- Right outer wing of a mapping drone; it slides off for transport.
- Datum: x outboard from the centre plane, y aft of the nose, z up, in mm.
- Root: a rib, outer face at x 293; chord y 312 to 591, 34 thick, flat underside at z 151. Behind y 530 the inner wing reaches x 302.
- Carbon tubes at z 161: at y 385, 13 across to x 580, then 12 to 840; at y 480, 9 across to x 400. All go in from below; a separate foam cover closes their grooves.
- Aileron: x 431 to 856, hinged along the top from y 517 to 480; 20° each way.
- Servo: 28.5 × 13 × 26, output arm at x 552, y 415; lead to the root.
- Joint: the two root tubes slide over joiner tubes that end at x 495 (front) and 395 (rear). A plywood lock plate, 18 × 20 × 3, lies at x 293 to 311, y 401 to 421, z 156 to 159; an M4 screw from below at x 300, y 411 pins the inner wing's tongue, 14 wide, z 161 to 164, to x 309. The servo's lead ends in a round plug, 10 across, at y 432, z 161.
- At least 0.13 m² with aileron; tip within x 1,000.
- Load: 49 N up at x 560.
- 1,500 a year, outdoors.

The tubes carry the bending, so this piece only has to hold its shape and pass the air load to them. Solid bead foam at 30 g/l does that, moulded in one shot.

From the root the chord tapers to 219 and the thickness to 25 at x 862. A round tip ends at x 905. With the aileron that gives about 0.15 m².

The tubes' grooves, the servo's pocket and the lead's trough open downward, so the core forms them without slides. The opening for the foam cover has 2° of draft.

The aileron's recess has 1.5 of room at each end. Its front wall leans 15° away from the hinge; with the same bevel on the aileron, 30° is free for the 20° of throw. The root steps out to 302.3 behind y 530 to clear the inner wing. A groove 1.2 wide runs round the leading edge at x 323.

CAD program (FreeCAD, mm):

```python
"""Outer panel right. It lies at negative x, so outboard is -x here: the left panel is built at positive x and mirrored at the end."""

import math

import FreeCAD as App
import Part
from FreeCAD import Vector

GLUE = 0.1  # bond line
DRAFT = 2
PLY, CUT_PLAY = 3, 0.3  # birch plywood, face grain along each piece; room in a laser-cut seat
SPAN = 1810
JOINT_X = 290
JOINT_STEP = (302, 530)  # behind this station the centre section reaches further out
NOSE_SEAM_X, NOSE_SEAM_Y, SEAM_W, SEAM_DEEP = 323, 326, 1.2, 0.5
PANEL_END = 862  # the round tip starts here
WING_Z = 151  # flat underside
SPAR_Z = 161  # leading edge, spars, thrust lines and the split of the centre section
ROOT_NOSE, ROOT_TAIL, ROOT_THICK = 312, 591, 34
TIP_NOSE, TIP_TAIL, TIP_THICK = 322, 541, 25
EDGE = 3  # trailing edges
AILERON_CHORD, AILERON_THICK = 62, 14
AILERON_X = (431, 856)
TAPE_LAND = 14  # flat ahead of each hinge line
LEAD_HOLE = 10
MAIN_Y, REAR_Y = 385, 480
MAIN_SLEEVE = (13, 12.1)
REAR_SLEEVE = (9, 8.1)
OUTER_SPAR = (12, 11)
MAIN_JOINER, REAR_JOINER, END_ROOM = 990, 790, 5  # room beyond each end of both joiners
MAIN_SLEEVE_END, REAR_SLEEVE_END, OUTER_SPAR_X = 580, REAR_JOINER // 2 + END_ROOM, (MAIN_JOINER // 2 + END_ROOM, 840)
RIB_OUT = JOINT_X + PLY
SPAR_COVER = [(JOINT_X, 373), (846, 373), (846, 397), (518, 397), (518, 442), (411, 442), (411, 492), (JOINT_X, 492)]
RETAINER_X = 300
RETAINER_Y = 411
RETAINER_RECESS = 10
LOCK_PLATE, LOCK_PLATE_Z = (18, 20), 156
WING_LEAD_Y = 432
SERVO_LEAD_Y = 426
PLUG_ROOM = 13
LEAD_BAY, LEAD_BAY_TOP, PLUG_BAY, PLUG_BAY_Z = ((317, 392), (402, 436)), 167, 37, 155.5  # the leads and plugs in each panel
HINGE_GAP, HINGE_BEVEL, END_GAP = 1.5, 15, 1.5
SERVO, SERVO_AXIS, SERVO_EARS, SERVO_TOP = (28.5, 13, 26), 7, 40, 4
SERVO_DROP = 5.5
ARM_R = 13
ARM_ASIDE = 3.5
HORN_HOLE = (1, -9)
SHORT_LINK = 92
AILERON_HORN_X = 563
SERVO_COVER, SERVO_COVER_AT, SERVO_COVER_T = (52, 50), (-13, 9), 0.5
SERVO_COVER_R = 3
FAR = 1500


def curve(points):
    """A cubic B-spline on these control points."""
    spans = len(points) - 3
    spline = Part.BSplineCurve()
    spline.buildFromPolesMultsKnots(points, [4] + [1] * (spans - 1) + [4], [float(k) for k in range(spans + 1)], False, 3)
    return spline.toShape()


def between(a, b, t):
    return a + (b - a) * t


def foil(place, nose, tail, flap, upper, lower, middle, shrink=1):
    """A closed aerofoil. upper and lower: heights at the trailing edge, the hinge line and the crest; middle: the line
    that it thins toward at a tip; place: turns a point along the chord and across it into one in space."""
    land = tail - flap - TAPE_LAND

    def side(edge, hinge, crest):
        start, lip = between(edge, hinge, (flap + TAPE_LAND) / flap), middle(nose)
        if crest == edge:
            return [(tail, edge), (nose + 45, edge), (nose + 28, edge), (nose + 10, edge + 1), (nose, between(lip, edge, 0.55))]
        along = lambda f: between(nose, land, f)
        return [(tail, edge), (land, start), (along(0.8), start + (hinge - edge) / flap * 0.2 * (land - nose)), (along(0.45), between(lip, crest, 1.12)), (along(0.14), between(lip, crest, 0.88)), (nose, between(lip, crest, 0.25))]

    def thinned(u, v):
        off = v - middle(u)
        return place(u, v - math.copysign(max(abs(off) - EDGE / 2, 0), off) * (1 - shrink))

    top, bottom = ([thinned(*p) for p in side(*heights)] for heights in (upper, lower))
    front = curve(top[1:] + [place(nose, middle(nose))] + bottom[:0:-1])
    return Part.Wire([Part.makeLine(top[0], top[1]), front, Part.makeLine(bottom[1], bottom[0]), Part.makeLine(bottom[0], top[0])])


def tip_steps():
    """Along a round tip: how far out, and how far drawn in, both from 0 to 1."""
    last = math.radians(72)
    return [(math.sin(last * k / 14) / math.sin(last), (1 - math.cos(last * k / 14)) / (1 - math.cos(last))) for k in range(15)]


def wing_middle(y):
    """Height of the wing's widest line: level along the leading edge, falling round the tip to the trailing edge."""
    return between(SPAR_Z, WING_Z + EDGE / 2, min(max((y - TIP_NOSE) / (TIP_TAIL - TIP_NOSE), 0), 1))


def wing_section(x, nose=ROOT_NOSE, tail=ROOT_TAIL, thick=ROOT_THICK, shrink=1):
    return foil(lambda y, z: Vector(x, y, z), nose, tail, AILERON_CHORD, (WING_Z + EDGE, WING_Z + AILERON_THICK, WING_Z + thick), (WING_Z,) * 3, wing_middle, shrink)


def panel_body():
    """The left outer panel with its aileron and its round tip."""
    taper = Part.makeLoft([wing_section(JOINT_X + PLY), wing_section(PANEL_END, TIP_NOSE, TIP_TAIL, TIP_THICK)], True, True)
    sections = [wing_section(between(PANEL_END, SPAN / 2, out), TIP_NOSE + 52 * drawn, TIP_TAIL - 4 * out - 28 * drawn ** 2, TIP_THICK, 1 - 0.8 * drawn) for out, drawn in tip_steps()]
    tip = Part.makeLoft(sections, True, False, False, 8)
    return taper.fuse(tip).removeSplitter()


def block(x, y, z):
    """A box between these limits."""
    return Part.makeBox(x[1] - x[0], y[1] - y[0], z[1] - z[0], Vector(x[0], y[0], z[0]))


def about(centre, size):
    return centre - size / 2, centre + size / 2


def rectangle(x, y):
    return [(x[0], y[0]), (x[1], y[0]), (x[1], y[1]), (x[0], y[1])]


def outline(points, radii, z, inset=0):
    """A closed wire at height z through square corners, given counter-clockwise, each with its radius; inset draws it inward."""
    points = [Vector(x, y, z) for x, y in points]
    corners = []
    for i, point in enumerate(points):
        back = (points[i - 1] - point).normalize()
        ahead = (points[(i + 1) % len(points)] - point).normalize()
        turn = 1 if ahead.cross(back).z > 0 else -1  # -1 at an inside corner
        corner = point + (back + ahead) * (turn * inset)
        radius = radii[i] - turn * inset if radii[i] else 0
        middle = corner + (back + ahead) * (radius * (1 - math.sqrt(0.5)))
        corners.append((corner + back * radius, middle, corner + ahead * radius, radius))
    edges = []
    for i, (start, middle, end, radius) in enumerate(corners):
        if radius:
            edges.append(Part.Arc(start, middle, end).toShape())
        edges.append(Part.makeLine(end, corners[(i + 1) % len(corners)][0]))
    return Part.Wire(edges)


def drafted(points, radii, z):
    """A pocket with draft between these heights; it is widest at z[0]."""
    inset = (z[1] - z[0]) * math.tan(math.radians(DRAFT))
    return Part.makeLoft([outline(points, radii, z[0]), outline(points, radii, z[1], inset)], True, True)


def trough(x, y, z):
    """A pocket between these limits with round corners and draft; it is open at z[0]."""
    return drafted(rectangle(x, y), [3] * 4, z)


def bore_x(diameter, x, y, z):
    return Part.makeCylinder(diameter / 2, x[1] - x[0], Vector(x[0], y, z), Vector(1, 0, 0))


def bore_z(diameter, x, y, z):
    return Part.makeCylinder(diameter / 2, z[1] - z[0], Vector(x, y, z[0]))


def hinge_y(x):
    """The aileron's hinge line."""
    return between(ROOT_TAIL, TIP_TAIL, (x - RIB_OUT) / (PANEL_END - RIB_OUT)) - AILERON_CHORD


SWEEP = math.atan((ROOT_TAIL - TIP_TAIL) / (PANEL_END - RIB_OUT))
# In the aileron's frame x lies along the hinge line, y points aft and z to the taped side.
LEFT_AILERON = App.Placement(Vector(AILERON_HORN_X, hinge_y(AILERON_HORN_X), WING_Z + AILERON_THICK), App.Rotation(Vector(0, 0, 1), -math.degrees(SWEEP)))
ROD_ANGLE = math.asin((HORN_HOLE[1] - AILERON_THICK + SERVO_DROP + ARM_R) / SHORT_LINK)
SERVO_Y = HORN_HOLE[0] - SHORT_LINK * math.cos(ROD_ANGLE)


def behind_hinge():
    """All that lies behind the bevel of the fixed part."""
    edge, depth = -HINGE_GAP / 2, 40
    lean = -math.tan(math.radians(HINGE_BEVEL))
    side_view = [(edge - 2 * lean, 2), (edge + depth * lean, -depth), (150, -depth), (150, depth), (edge - 2 * lean, depth)]
    points = [Vector(-400, y, z) for y, z in side_view]
    solid = Part.Face(Part.makePolygon(points + points[:1])).extrude(Vector(800, 0, 0))
    return solid.transformed(LEFT_AILERON.toMatrix())


def servo_pocket():
    """Room for a servo that is laid in from the horn's side, with its ears, its arm and its lead."""
    length, width, height = SERVO
    top = (-30, width / 2 - SERVO_DROP)
    along = lambda a, b: (SERVO_Y + a, SERVO_Y + b)
    middle = length / 2 - SERVO_AXIS
    face = -ARM_ASIDE - SERVO_TOP
    pocket = block((face - height, face), along(*about(middle, length)), top).multiFuse([
        block((face - 8, face - 4), along(*about(middle, SERVO_EARS + 1)), top),
        block((face, -ARM_ASIDE + 3.5), along(-13, 13), (top[0], top[1] - 2)),
        block((face - height - 8, face - height), along(-4, 24), top),
    ]).removeSplitter()
    return pocket.transformed(LEFT_AILERON.toMatrix())


def cover_blank():
    return drafted(SPAR_COVER, [4 if x > RIB_OUT else 0 for x, y in SPAR_COVER], (WING_Z, SPAR_Z))


def panel_grooves():
    """Seats of the tubes and the lock plate and room for tongue and wing plug, half in the panel and half in its cover."""
    return [
        bore_x(MAIN_SLEEVE[0], (RIB_OUT, MAIN_SLEEVE_END), MAIN_Y, SPAR_Z),
        bore_x(OUTER_SPAR[0], (MAIN_SLEEVE_END, OUTER_SPAR_X[1]), MAIN_Y, SPAR_Z),
        bore_x(REAR_SLEEVE[0], (RIB_OUT, REAR_SLEEVE_END), REAR_Y, SPAR_Z),
        block((RIB_OUT, RIB_OUT + LOCK_PLATE[0] + GLUE), about(RETAINER_Y, LOCK_PLATE[1] + 2 * GLUE), (LOCK_PLATE_Z, SPAR_Z + 7)),
        block((RIB_OUT, RETAINER_X), about(RETAINER_Y, RETAINER_RECESS), (WING_Z, SPAR_Z)),
        bore_z(RETAINER_RECESS, RETAINER_X, RETAINER_Y, (WING_Z, SPAR_Z)),
        block((RIB_OUT, RIB_OUT + PLUG_BAY), about(WING_LEAD_Y, PLUG_ROOM), (PLUG_BAY_Z, SPAR_Z + PLUG_ROOM / 2)),
    ]


def aileron_gap():
    return behind_hinge().common(block((AILERON_X[0] - END_GAP, AILERON_X[1] + END_GAP), (0, FAR), (WING_Z - 5, 175)))


def servo_cover_seat():
    x = about(SERVO_COVER_AT[0], SERVO_COVER[0])
    y = about(SERVO_Y + SERVO_COVER_AT[1], SERVO_COVER[1])
    seat = Part.Face(outline(rectangle(x, y), [SERVO_COVER_R] * 4, -AILERON_THICK)).extrude(Vector(0, 0, SERVO_COVER_T))
    return seat.transformed(LEFT_AILERON.toMatrix())


def panel_room():
    """What is moulded into the left panel from below; the spar cover closes the troughs of the servo's lead."""
    return cover_blank().multiFuse(panel_grooves() + [
        trough(*LEAD_BAY, (SPAR_Z, LEAD_BAY_TOP)),
        trough((LEAD_BAY[0][1] - 10, SPAR_COVER[3][0] - 1), about(SERVO_LEAD_Y, LEAD_HOLE + 2), (SPAR_Z, LEAD_BAY_TOP)),
        servo_pocket(),
        servo_cover_seat(),
        aileron_gap(),
    ]).removeSplitter()


def panel_outside():
    """The left panel with the step of the joint and the seam round its leading edge."""
    body = panel_body()
    seam = block(about(NOSE_SEAM_X, SEAM_W), (0, NOSE_SEAM_Y), (0, 250)).cut(body.translated(Vector(0, 2 * SEAM_DEEP, 0)))
    step = block((0, JOINT_STEP[0] + CUT_PLAY), (JOINT_STEP[1] - CUT_PLAY, FAR), (0, 250))
    return body.cut(step).cut(seam)


def make_outer_panel_left():
    return panel_outside().cut(panel_room()).removeSplitter()


piece = make_outer_panel_left()

result = piece.mirror(Vector(0, 0, 0), Vector(1, 0, 0))
Part.show(result)
```
